A prosthetic hand keeps its grip by a coil that spreads in a fixed bore, and this rotor links that coil to a sun gear, passing up to 0.36 N m at 1,400 rpm. From the near face of its ball bearing, 3 × 7 × 3 mm, the sun gear (bore 2.5 mm) lies 3.6 to 7.3 mm beyond; on the other side the coil, 13.4 mm inside, has two tangs of 0.8 mm wire, 60° to either side of a centre line and 1.2 and 6.0 mm from the face, pointing inward to a radius of 4.3 mm. Load must push the tangs apart from between them, while a driver's dogs, at radii of 3.4 to 5.9 mm, work from outside and need 4° of free motion, and the driver offers a 2.5 mm centring bore 6.7 to 8.4 mm from the face. We need 1,200 a year.

Shaft and pusher are one piece, because a joint under a 3 mm bearing would be the weak point. It is turned from tempered 42CrMo4 bar with a 12.4 mm flange, which is then milled away but for one wing.

The wing fills the space between the tangs and stops 4° short of each. Its flat faces lie along the wire when they meet it. It clears the inside of the coil by 0.5 mm. Elsewhere the hub is only 6 mm across, so the dogs pass with 0.4 mm to spare, and a radius of 1.1 mm blends the wing into it.

The sun gear's seat is the thinnest loaded section. At 2.5 mm it sees about 115 MPa from 0.36 N m, which suits tempered steel. The gear is pressed on with 0.015 mm, the bearing is bonded on a 2.98 mm seat, and a 2.46 mm pilot centres the far end in the driver.

The part in FreeCAD (millimetres):

```python
"""Lock rotor. One wing between the tangs: turned by the load, it spreads the coil against its bore.

Z runs along the shaft toward the sun gear, and the near face of the ball bearing is at Z = -1.7.
"""

import math
import FreeCAD as App
import Part
from FreeCAD import Vector


def cos(degrees):
    return math.cos(math.radians(degrees))


def sin(degrees):
    return math.sin(math.radians(degrees))


def polar(radius, degrees):
    return Vector(radius * cos(degrees), radius * sin(degrees), 0)


LIGHT_PRESS = 0.015
GLUED = 0.02  # play of a seat that takes retaining compound
RUN = 0.04
ORIGIN = Vector(0, 0, 0)
DRIVER_X = (-10.1, -8.4)
LOCK_BEARING_X = -1.7
PLANET_X = (1.9, 5.6)
B683 = (3, 7, 3)
DOG_TOP = LOCK_BEARING_X - 0.25
WING_R = 6.2
LOST_MOTION = 4
PILOT_D = 2.5
ROTOR_HUB_D, SUN_BORE = 6, 2.5
EDGE = 0.15
LOCK_WIRE = 0.8
TANG_ANGLE = 60


def tangents(wheels):
    """The straight runs from each circle (centre, radius) to the next, with the circles on their left; a negative radius is a hollow."""
    runs = []
    for (a, ra), (b, rb) in zip(wheels, wheels[1:]):
        angle = math.degrees(math.acos((ra - rb) / (b - a).Length))
        normal = App.Rotation(Vector(0, 0, 1), -angle).multVec((b - a).normalize())
        runs.append((a + normal * ra, b + normal * rb))
    return runs


def tangent_arc(start, tangent, end):
    """The arc that leaves start along the tangent and ends at end."""
    chord = end - start
    # The middle of the arc lies on the bisector of the tangent and the chord
    toward = (Vector(tangent).normalize() + Vector(chord).normalize()).normalize()
    middle = start + toward * (chord.Length ** 2 / (2 * toward.dot(chord)))
    return Part.Arc(start, middle, end).toShape()


def outline(*wheels):
    """A face whose rim runs counter-clockwise round circles, tangent from each to the next."""
    runs = tangents(wheels + wheels[:2])
    edges = []
    for (start, end), (onward, _) in zip(runs, runs[1:]):
        edges.append(Part.LineSegment(start, end).toShape())
        edges.append(tangent_arc(end, end - start, onward))
    return Part.Face(Part.Wire(edges))


# Half section of the turned piece, up the outside, its square outer edges broken
pilot_r = (PILOT_D - RUN) / 2
pilot_end = DRIVER_X[1] + 0.15
shoulder_r = 4.2 / 2
bearing_r = (B683[0] - GLUED) / 2
sun_r = (SUN_BORE + LIGHT_PRESS) / 2
corners = [
    (0, DRIVER_X[0]),
    (pilot_r - EDGE, DRIVER_X[0]),
    (pilot_r, DRIVER_X[0] + EDGE),
    (pilot_r, pilot_end),
    (WING_R - EDGE, pilot_end),
    (WING_R, pilot_end + EDGE),
    (WING_R, DOG_TOP - EDGE),
    (WING_R - EDGE, DOG_TOP),
    (shoulder_r, DOG_TOP),
    (shoulder_r, LOCK_BEARING_X),
    (bearing_r, LOCK_BEARING_X),
    (bearing_r, PLANET_X[0]),
    (sun_r, PLANET_X[0]),
    (sun_r, PLANET_X[1] - EDGE),
    (sun_r - EDGE, PLANET_X[1]),
    (0, PLANET_X[1]),
]
half_section = Part.Face(Part.makePolygon([Vector(r, 0, z) for r, z in corners + corners[:1]]))
turned = half_section.revolve(ORIGIN, Vector(0, 0, 1), 360)

corner, face = 1.1, TANG_ANGLE - LOST_MOTION
root = ROTOR_HUB_D / 2 + corner
blend = face + math.degrees(math.asin((corner - LOCK_WIRE / 2) / root))
far = face - math.degrees(math.asin(LOCK_WIRE / 2 / 9))
hub = outline(
    (ORIGIN, ROTOR_HUB_D / 2 - 0.01),
    (polar(root, -blend), -corner),
    (polar(9, -far), 0.01),
    (Vector(12, 0, 0), 1),
    (polar(9, far), 0.01),
    (polar(root, blend), -corner),
)

# Everything round the hub and its wing is cut away
base = Vector(0, 0, DRIVER_X[1])
height = LOCK_BEARING_X - DRIVER_X[1]
waste = Part.makeCylinder(15, height, base).cut(hub.translated(base).extrude(Vector(0, 0, height)))
rotor = turned.cut(waste).removeSplitter()

result = rotor
Part.show(result)
```
